- Rear wall of a rolling tool cabinet, and the counterweight for an open drawer.
- Datum: middle of the lower edge, z up. The rear face lies against the inside of the outer shell's rear flanges.
- Behind it, for welding: side flanges from x = ±272.5 mm outwards and the worktop's flange from z = 662.5 mm up. The worktop's underside is at z = 686.6 mm.
- In front, for welding: floor flange, z = 0 to 25 mm, and the flanges of two inner walls.
- A brace in the left wall reaches in to x = -314.1 mm.
- Two lock-bar guides are fixed by 4 mm blind rivets at x = -53.8 and 23.8 mm, z = 91.25, 351.25 and 611.25 mm.
- Balance: without this wall, the cabinet with a loaded drawer out has only about 1 N m in reserve. The wall sits 368 mm behind the tipping line. The cabinet must resist 70 N pressed down 410 mm ahead of that line.
- 1,500 a year, at low cost.

The balance decides the thickness. Resisting 70 N at 410 mm takes 28.7 N m, of which the rest of the cabinet gives about 1 N m. The wall has to supply the other 28 N m, and at 368 mm that means 7.8 kg.

A plain sheet 625 mm wide and 685 mm high weighs 3.36 kg per millimetre of thickness. At 1.9 mm it would be 6.4 kg, which is too light. At 2.66 mm it is 8.9 kg, so I take that. Weight in the wall itself needs no separate ballast and no fixings.

The width laps each side flange by 40 mm and clears the brace by 1.6 mm. The height stops 1.6 mm below the worktop, clear of the bend in its flange. Sheet this thick needs no folds of its own, so the piece is a flat laser-cut blank in DC01 with six rivet holes of 4.3 mm, powder-coated with the welded shell.

The part in CadQuery (millimetres):

```python
"""Back."""

import cadquery as cq

HEAVY = 2.66
RELIEF = 2.5  # the sheet stops this far below the worktop's upper face
COATED_HOLE = 4.3
BASE_Z = 135
BOTTOM_RAIL = 70
TOP_RAIL = 55
SHALLOW, DEEP, GAP = 82.5, 152.5, 10
PITCHES = [SHALLOW] * 3 + [DEEP] * 2
OPEN_H = sum(PITCHES) + GAP
BACK_W, BACK_T = 625, HEAVY  # the back's weight balances one open drawer with its full load
HEAD_Z = BASE_Z + BOTTOM_RAIL + OPEN_H
TOP_Z = HEAD_Z + TOP_RAIL
FORK_W = 22
ROD_D = 6
BAR_W = 54
BAR_PLAY = 0.8
GUIDE_RIVETS = [(11, z) for z in (-260, 0, 260)]
ROD_SHIFT = FORK_W + ROD_D + 2  # the lock bar and its guides sit half of this off the middle
BAR_X, GUIDE_X, GUIDE_Z = -ROD_SHIFT / 2, BAR_W / 2 + BAR_PLAY, HEAD_Z - OPEN_H / 2
BACK_RIVETS = [(BAR_X + side * (GUIDE_X + x), GUIDE_Z + z) for side in (-1, 1) for x, z in GUIDE_RIVETS]

BACK_H = TOP_Z - RELIEF - BASE_Z

back = (
    cq.Workplane("XZ")
    .moveTo(0, BACK_H / 2)
    .rect(BACK_W, BACK_H)
    .pushPoints([(x, z - BASE_Z) for x, z in BACK_RIVETS])
    .circle(COATED_HOLE / 2)
    .extrude(-BACK_T)
)

result = back
```
